- A hideout that a cat toy's feather runs through; cats reach in, and owners lift it off by hand.
- Datum: the hideout's upright axis and the rim's seat; +x points away from the toy's centre.
- The feather, about 30 mm wide, crosses along y, about 6 mm outside the axis. Its holder reaches 14 mm up.
- Rim, on the +x side: a pocket 88.6 mm across at the seat; below it a bore narrowing to 83.2 mm, with a ledge 8 mm down. Two teeth 1.6 mm thick at ±15° rise 3 mm, outer faces 41.85 mm from the axis.
- Centre plate, on the −x side: a pocket 89.6 mm across, two rests 7 mm up at ±45° from −x, and a lip whose underside is 0.7 mm below the seat. This plate sinks under a cat.
- 60 N may stand on top. At least one paw hole of 25 mm or more.
- 90,000 a year; one side action in the mould at most.

A half sphere spreads a paw's weight into its feet, so the dome is one of 44 mm radius with a 2 mm wall, moulded in ABS. Elliptical arches, 52 mm wide and 35 mm high from the seat, let the feather through. The holes are 32, 22 and 16 mm.

Only the rim locates it, because the plate moves. Two hooks at ±28°, 9 mm wide, snap under the ledge. Each bends 0.75 mm at its barb's crest, 9.6 mm below the foot; with a rigid root that is 3 × 1.3 × 0.75 / (2 × 9.6²) = 1.6% strain, and the dome's wall gives too. A finger in the large hole should pull the dome free, so the return ramps lean 30° from the pull. 60° would be too steep for ABS on ABS: at a friction of 0.5 the pull would be (0.5 + tan 60°) / (1 − 0.5 × tan 60°) = 17 times the hooks' side force, and from 0.58 they would lock. 30° brings this down to (0.5 + tan 30°) / (1 − 0.5 × tan 30°) = 1.5 times. With a rigid root and ABS of 2300 MPa each hook presses with 2300 × 9 × 1.3³ × 0.75 / (4 × 9.6³) = 10 N, so both need a pull of about 1.5 × 2 × 10 = 30 N, and less as the wall gives; at 45° it would be about 70 N, too much for a finger. One slide forms both hooks.

On the plate's side the foot is cut 7 mm higher to stand on the rests. Two rigid toes reach 2 mm under the lip, so the dome swings in toes first. Two ribs, 1.2 mm thick, fit between the rim's teeth and keep the arches in line with the track.

CAD program (OpenSCAD, mm):

```openscad
// Dome. Its z = 0 is the sphere's centre, 4 mm above the rim's seat; constants that end in _Z are heights over the floor.

$fn = 128;
eps = 0.01;

WALL = 2;  // outer walls
THIN = 1.6;  // inner walls
// degrees
DRAFT = 1;
SKIN_DRAFT = 1.5;
FINE_DRAFT = 0.6;
SHUT_DRAFT = 3;  // degrees, on the edges of windows where a mould's halves shut on each other
PLAY = 0.3;  // how far the inner faces of hooks and ribs lean, and the barbs' ends are set back
FIT = 0.15;  // between the dome's ribs and the rim's teeth
LEAD_IN = 0.4;
TOP_Z = 50;  // over the floor
LIP_Z = 36.3;  // the plate's lip and ribs end in one plane
DOME_R = 44;
DOME_Z = TOP_Z - 9;
ARCH_HALF_W = 26;
ARCH_H = 35;
DOME_HOLES = [[24, 4, 32], [-20, 9, 22], [-5, -14.5, 16]];  // x, y, diameter
// a dome's feet stand on the rim and on the plate
SEAT_Z = DOME_Z - 4;
INNER_SEAT_Z = DOME_Z + 3;
PLATE_POCKET_R = DOME_R + 0.8;
// the lobe's opening, and the ledge under it
BORE_R = 41.6;
CATCH_Z = 29;
// short hooks, as the dome's wall gives with them
HOOK_AT = 28;
HOOK_W = 9;
HOOK_T = 1.2;
BARB = 0.8;
BARB_H = 3;
HOOK_PLAY = 0.25;
BARB_RAMP = 30;  // degrees from the pull, so that a finger in the large hole can lift a dome's outer side
BARB_DROP = BARB / tan(BARB_RAMP);
HOOK_R = BORE_R - 0.05;
// rigid toes reach so far under the plate's lip
TOE_AT = 22;
TOE_W = 8;
TOE_R = 44.15;
TOE_REACH = 2;
KEEPER_AT = 15;
KEEPER_R = 39.6;
KEY_T = 1.2;  // two ribs of the dome stand between the rim's teeth, and keep its arches on the track

foot = SEAT_Z - DOME_Z;
inner_foot = INNER_SEAT_Z - DOME_Z;
catch = CATCH_Z - HOOK_PLAY - DOME_Z;
toe = LIP_Z - HOOK_PLAY - DOME_Z;

// How far a drafted face leans over its height.
function lean(height, draft = DRAFT) = abs(height) * tan(draft);

// A radial rib, given by its angle and its first and last radius.
module rib(angle, r0, r1, tip_z, root_z, tip, draft = DRAFT) {
    root = tip + 2 * lean(tip_z - root_z, draft);
    rotate([0, 0, angle])
        translate([r0, 0, 0])
            rotate([90, 0, 90])
                linear_extrude(r1 - r0)
                    polygon([[-tip / 2, tip_z], [tip / 2, tip_z], [root / 2, root_z], [-root / 2, root_z]]);
}

// A half sphere on a short skirt.
module dome_body(r, foot) {
    rotate_extrude()
        polygon(concat(
            [[0, foot], [r + lean(foot), foot]],
            [for (a = [0 : 360 / $fn : 90]) [r * cos(a), r * sin(a)]]
        ));
}

// Cones that lean half as far as the dome's surface, so that their upper sides have draft.
module peep_holes() {
    for (hole = DOME_HOLES) {
        x = hole[0];
        y = hole[1];
        d = hole[2];
        spot = [x, y, sqrt(pow(DOME_R, 2) - x * x - y * y)] / DOME_R;
        middle = spot * sqrt(pow(DOME_R, 2) - pow(d / 2, 2));
        tilt = acos(spot[2]) / 2;
        flare = tilt + SKIN_DRAFT;
        reach = d / 4 + 1;
        translate(middle)
            rotate([0, tilt, atan2(y, x)])
                cylinder(h = 2 * reach, r1 = d / 2 - lean(reach, flare), r2 = d / 2 + lean(reach, flare), center = true);
    }
}

// The lure's way through both arches, and the room under the inner foot, which stands higher than the outer.
module dome_openings() {
    rotate([90, 0, 0])
        linear_extrude(4 * DOME_R, center = true)
            translate([0, foot])
                scale([ARCH_HALF_W, ARCH_H])
                    circle(r = 1);
    translate([-2 * DOME_R, -1.5 * DOME_R, inner_foot - DOME_R])
        cube([2 * DOME_R, 3 * DOME_R, DOME_R]);
}

// Two tapered legs of that section, spread degrees to each side of angle.
module leg_pair(angle, spread, width, section, draft = DRAFT) {
    heights = [for (p = section) p[1]];
    intersection() {
        rotate_extrude()
            polygon(section);
        union()
            for (side = [1, -1])
                rib(angle + side * spread, DOME_R / 2, 2 * DOME_R, min(heights) - 1, max(heights) + 1, width, draft);
    }
}

root_r = sqrt(pow(DOME_R, 2) - pow(inner_foot, 2));
in_wall = DOME_R - WALL / 2;
tip_r = PLATE_POCKET_R + TOE_REACH;
back_r = HOOK_R - HOOK_T - PLAY;
key_at = KEEPER_AT - ((THIN + KEY_T) / 2 + FIT) / KEEPER_R * 180 / PI;

union() {
    difference() {
        dome_body(DOME_R, foot);
        dome_body(DOME_R - WALL, foot - eps);
        dome_openings();
        peep_holes();
    }

    // Two toes are tucked under the plate's lip
    leg_pair(180, TOE_AT, TOE_W, [
        [root_r, inner_foot],
        [TOE_R, toe],
        [tip_r - 2 * LEAD_IN, toe],
        [tip_r, toe - LEAD_IN],
        [tip_r, toe - THIN],
        [TOE_R - THIN, toe - THIN],
        [root_r - THIN, inner_foot],
        [in_wall, inner_foot + 1]  // rooted in the wall
    ], SHUT_DRAFT);

    // Then two hooks snap under the ledge in the rim's lobe
    leg_pair(0, HOOK_AT, HOOK_W, [
        [in_wall, 0],
        [in_wall, foot],
        [HOOK_R, foot],
        [HOOK_R, catch],
        [HOOK_R + BARB, catch - BARB_DROP],
        [HOOK_R + BARB, catch - BARB_DROP - 0.2],
        [HOOK_R - PLAY, catch - BARB_H],
        [HOOK_R - HOOK_T, catch - BARB_H],
        [back_r, sqrt(pow(in_wall, 2) - pow(back_r, 2))]
    ]);

    // Two ribs come down between the rim's teeth
    intersection() {
        rotate_extrude()
            polygon([
                [KEEPER_R, foot],
                [in_wall, foot],
                [in_wall, 0],
                [KEEPER_R - PLAY, sqrt(pow(in_wall, 2) - pow(KEEPER_R - PLAY, 2))]
            ]);
        union()
            for (side = [1, -1])
                rib(side * key_at, DOME_R / 2, DOME_R, foot, DOME_R, KEY_T, FINE_DRAFT);
    }
}
```
